A gasketed door is held shut by clips that hook over its lip, each turning on an M6 bolt. This part stands on the case's wall and carries one clip. The bolt's axis is parallel to the wall, 40 from it, and points to the door; the clip seats on a flat face square to the bolt. The lip pulls toward the door with 300 N, 26 from the wall. The bolt is driven from the door's side, with no spanner behind, and the post must also stop the clip once it is swung clear. Outdoor, corrosive service; 1800 a year.

The pull makes 300 × 26 = 7.8 N·m at the wall. A flat strip 38 wide and 2.5 thick has a section modulus of 40 mm³ and would see about 195 MPa, close to the proof stress of 316. One edge is therefore folded toward the door into a leg 17 deep. The modulus rises to about 190 mm³ and the stress falls to about 41 MPa. The same leg stops the swung clip.

Laser cutting and one bend in 316 sheet make the part without tooling. An 8.7 hole takes a clinch nut, so the bolt needs no spanner behind. The web runs 9 past the bolt's axis, the edge distance that this nut needs. The leg's free corner is rounded by 6, since hands work beside it.

CAD program (build123d, mm):

```python
"""Clamp post. The origin is on the bolt's axis, at the clip's seat; y points away from the wall."""

from collections import namedtuple
from build123d import *

SHEET = 2
BEND_R = 2
CLAMP_OUT = 40
POST_T, POST_W, POST_LEG, POST_R = 2.5, 38, 17, 6
POST_END = 9  # the edge distance that its clinch nut needs
Clinch = namedtuple("Clinch", "hole shank d height")
CLINCH = {6: Clinch(8.7, 0.9, 11, 4), 8: Clinch(10.5, 1.4, 12.7, 5.5)}


def folded(points, t=SHEET, r=BEND_R):
    """The section of a sheet t thick, bent at radius r, whose middle runs through points."""
    with BuildSketch() as section:
        with BuildLine():
            FilletPolyline(*points, radius=r + t / 2)
        trace(line_width=t)
    return section.sketch


def discs(places, d):
    """Circles of one diameter."""
    with BuildSketch() as outline:
        with Locations(*places):
            Circle(d / 2)
    return outline.sketch


web, leg = -POST_T / 2, (POST_W - POST_T) / 2
with BuildPart() as post:
    section = folded([(web, -POST_W / 2), (web, leg), (POST_LEG - POST_T, leg)], POST_T, POST_T)
    extrude(Plane.XZ.offset(CLAMP_OUT) * section, CLAMP_OUT + POST_END, dir=(0, 1, 0))
    fillet(post.edges().filter_by(Axis.Z).group_by(Axis.X)[-1].sort_by(Axis.Y)[-1], POST_R)
    extrude(Plane.YZ * discs([(0, 0)], CLINCH[6].hole), -POST_T, mode=Mode.SUBTRACT)

result = post.part
```
